The mast of an indoor robot is an aluminium box section, 60 mm wide and 40 deep, leaning back 9°. A pair of these parts, one on each side, must hold it between a floor sheet and a deck 109.5 mm above.

The datum is midway between floor and deck, on the mast's middle. The mast has cross holes for M6 bolts 7 mm fore and aft, 29 mm up and down, and for 6 mm dowels 40 mm straight up and down. Floor and deck have holes for M5 screws 10 mm fore and aft, 46 mm to the side. A push on the mast's head brings 28 N m fore and aft to the pair. A steel block stands 35 mm behind. 1,000 a year.

Tied to both floor and deck, the part turns the mast's moment into a pair of forces 109.5 mm apart. A channel bent from 2.5 mm S235 does it: an upright web against the mast, and two 25 mm flanges pointing away from it, within reach of screws from below and above.

The web is 64 mm long. The leaning section covers 40.5 + 109.5 x tan 9° = 58 mm, so it stays within the web at every height.

The lean comes from the dowels, not the bolts. With 6.1 mm holes 80 mm apart, the play allows 0.1 / 80, or 0.07°. Each foot takes 14 N m, hence 175 N a dowel, or 12 MPa on the hole's edge.

The flanges have 6.4 mm holes for M5 clinch nuts, as no spanner gets in there later. The dowel and nut holes are drilled in a jig after bending.

The model, in build123d:

```python
"""Mast foot."""

from build123d import *

SPINE_W = 60
SHEET = 2.5
FLOOR_Z = 32
FLOOR_TOP = FLOOR_Z + SHEET
DECK_Z = 144
FOOT_X, FOOT_L, FOOT_FLANGE = 21.5, 64, 25
FOOT_BOLTS = [(FOOT_X + dx, (FLOOR_TOP + DECK_Z) / 2 + dz) for dz in (29, -29) for dx in (-7, 7)]
FOOT_DOWELS, DOWEL = [(FOOT_X, (FLOOR_TOP + DECK_Z) / 2 + dz) for dz in (40, -40)], (6, 70)  # they set the mast's lean
FOOT_SCREWS = [(FOOT_X + dx, y) for y in (-46, 46) for dx in (-10, 10)]
CLINCH_HOLE = {3: 4.2, 4: 5.4, 5: 6.4}  # for self-clinching nuts and standoffs, by thread
DOWN = (Align.CENTER, Align.CENTER, Align.MAX)


def spot(at, way=(0, 0, 1), x_dir=None):
    """A place for a screw or hole; way points out of the work."""
    return Location(Plane(at, x_dir=x_dir, z_dir=way))


def spots(points, z, way=1):
    return [spot((p[0], p[1], z), (0, 0, way)) for p in points]


def holes(places, d, depth, above=0):
    with Locations(*(p * Pos(0, 0, above) for p in places)):
        Cylinder(d / 2, depth + above, align=DOWN, mode=Mode.SUBTRACT)


def folded(plane, points, thickness, length, radius=None):
    """Sheet of one section: its middle line runs through the points, and it is drawn out from the plane."""
    with BuildPart() as sheet:
        with BuildSketch(plane):
            with BuildLine():
                FilletPolyline(points, radius=(radius or thickness) + thickness / 2)
            trace(line_width=thickness)
        extrude(amount=length)
    return sheet.part


FOOT_Z, FOOT_H = (FLOOR_TOP + DECK_Z) / 2, DECK_Z - FLOOR_TOP

web, flange, edge = SPINE_W / 2 + SHEET / 2, (FOOT_H - SHEET) / 2, SPINE_W / 2 + FOOT_FLANGE
with BuildPart() as foot:
    add(folded(Plane.YZ.offset(-FOOT_L / 2), [(edge, flange), (web, flange), (web, -flange), (edge, -flange)], SHEET, FOOT_L))
    holes(spots([(x - FOOT_X, y) for x, y in FOOT_SCREWS if y > 0], FOOT_H / 2), CLINCH_HOLE[5], FOOT_H)
    holes([spot((x - FOOT_X, SPINE_W / 2 + SHEET, z - FOOT_Z), (0, 1, 0)) for x, z in FOOT_BOLTS], 6.6, SHEET)
    holes([spot((x - FOOT_X, SPINE_W / 2 + SHEET, z - FOOT_Z), (0, 1, 0)) for x, z in FOOT_DOWELS], DOWEL[0] + 0.1, SHEET)

result = foot.part
```
